Clamped on a levelling staff, this collar does two jobs: a rising sleeve lifts the staff by it, and it holds the tilt sensor that tells whether the staff is plumb. The staff is 35 x 30 mm with 4 mm corner radii. Measure from its axis and from the collar's underside. A separate strap, 8 mm thick, presses on the front 30 mm face with two M5 wing screws at ±23 mm; their wings sweep a 12.5 mm radius and must stay above the underside. The sleeve pushes up on a ring 45 to 49 mm across. The sensor is 14 x 24 x 9 mm with M3 holes 16 apart, and lies level behind the staff. Its lead needs an M4 clip beside it. The staff weighs 1 kg and may bounce to 30 N. Outdoors, ten a year.

The sensor is only as true as the collar's seat on the staff. A close rectangular pocket needs play in both directions, and the collar could then settle askew. I give it two seats at 45 degrees instead, touching the staff's rear corners, with 0.5 mm of relief at back and sides. The strap pulls the staff into them and squares the collar both ways. The collar stops 1 mm short of the staff's front face, so the strap bears on the staff first.

Slanted seats, sensor shelf and screw holes in one piece suit powder-printed PA12, and ten a year would not pay for a mould. It is 22 mm high. The back runs to 33 mm from the axis, which makes a shelf for the 14 mm sensor behind the staff.

The wing screws sit 14 mm up, so their wings stay 1.5 mm above the underside. All threads are metal inserts melted in, as the strap comes off often and printed threads would wear.

CAD program (build123d, mm):

```python
"""Collar."""

import math
from build123d import *

X, Y, Z = Vector(1, 0, 0), Vector(0, 1, 0), Vector(0, 0, 1)
BASE = (Align.CENTER, Align.CENTER, Align.MIN)
P_CLIP_EAR = 8
P_CLIPS = {"Upper lead clip": 8, "Lower lead clip": 6, "Collar lead clip": 3}  # the bundle that each grips
STAFF = (35, 30)
STAFF_CORNER = 4
COLLAR = (33, 64, 22)
COLLAR_SPLIT = 16.5
COLLAR_SCREWS = 46
COLLAR_SCREW_Z = 14  # the wings stay above the collar's underside, however they stand
COLLAR_RELIEF = 0.5  # the strap presses the staff's rear corners into two seats of 45 degrees, which set the collar square both ways
TILT_SENSOR_X = -25.5
TILT_SENSOR_HOLES = 16
COLLAR_CLIP = (TILT_SENSOR_X, 22, COLLAR[2])
M4_INSERT = (5, 9)  # hole for a heat-set insert M4 x 8


def at(point, z=Z, x=None):
    """A place whose z and x point as given."""
    return Location(Plane(origin=point, z_dir=z, x_dir=x if x is not None else (X if abs(z.dot(X)) < 1e-9 else Y.cross(z) if abs(z.dot(Y)) < 1e-9 else z.cross(X))))


def boss(points, way, d, length, mode=Mode.ADD):
    """Round bosses that start at the points."""
    with Locations(*[at(p, way) for p in points]):
        Cylinder(d / 2, length, align=BASE, mode=mode)


def holes(points, way, d, depth):
    boss(points, way, d, depth, Mode.SUBTRACT)


def block(xs, ys, zs, mode=Mode.ADD):
    """A box between the given faces."""
    with Locations((sum(xs) / 2, sum(ys) / 2, sum(zs) / 2)):
        Box(abs(xs[1] - xs[0]), abs(ys[1] - ys[0]), abs(zs[1] - zs[0]), mode=mode)


def about(size):
    return -size / 2, size / 2


def section(points, plane=Plane.XZ):
    """A closed outline of straight lines; on XZ it is the half section (r, z) of a round piece."""
    with BuildSketch(plane) as sketch:
        with BuildLine():
            Polyline(*points, close=True)
        make_face()
    return sketch.sketch


def clip_screw(name, point, up=Z):
    """Where the screw of a P-clip at that point enters."""
    return Vector(point) + X * up.Z * (P_CLIPS[name] / 2 + P_CLIP_EAR)


def collar_pocket():
    """Its two slanted seats touch the staff's rounded corners; sides and back stand clear."""
    seat = (STAFF[0] + STAFF[1]) / 2 - (2 - math.sqrt(2)) * STAFF_CORNER
    side, back = STAFF[1] / 2 + COLLAR_RELIEF, STAFF[0] / 2 + COLLAR_RELIEF
    half = [(COLLAR_SPLIT, side), (side - seat, side), (-back, seat - back)]
    return section(half + [(x, -y) for x, y in half[::-1]], Plane.XY)


with BuildPart() as collar:
    block((-COLLAR[0], COLLAR_SPLIT), about(COLLAR[1]), (0, COLLAR[2]))
    fillet(collar.edges().filter_by(Axis.Z).group_by(Axis.X)[0], 4)
    extrude(collar_pocket(), amount=COLLAR[2], dir=Z, mode=Mode.SUBTRACT)
    holes([(TILT_SENSOR_X, y, COLLAR[2]) for y in about(TILT_SENSOR_HOLES)], -Z, 4, 8)
    holes([(COLLAR_SPLIT, y, COLLAR_SCREW_Z) for y in about(COLLAR_SCREWS)], -X, 6, 13)
    holes([clip_screw("Collar lead clip", COLLAR_CLIP)], -Z, *M4_INSERT)

result = collar.part
```
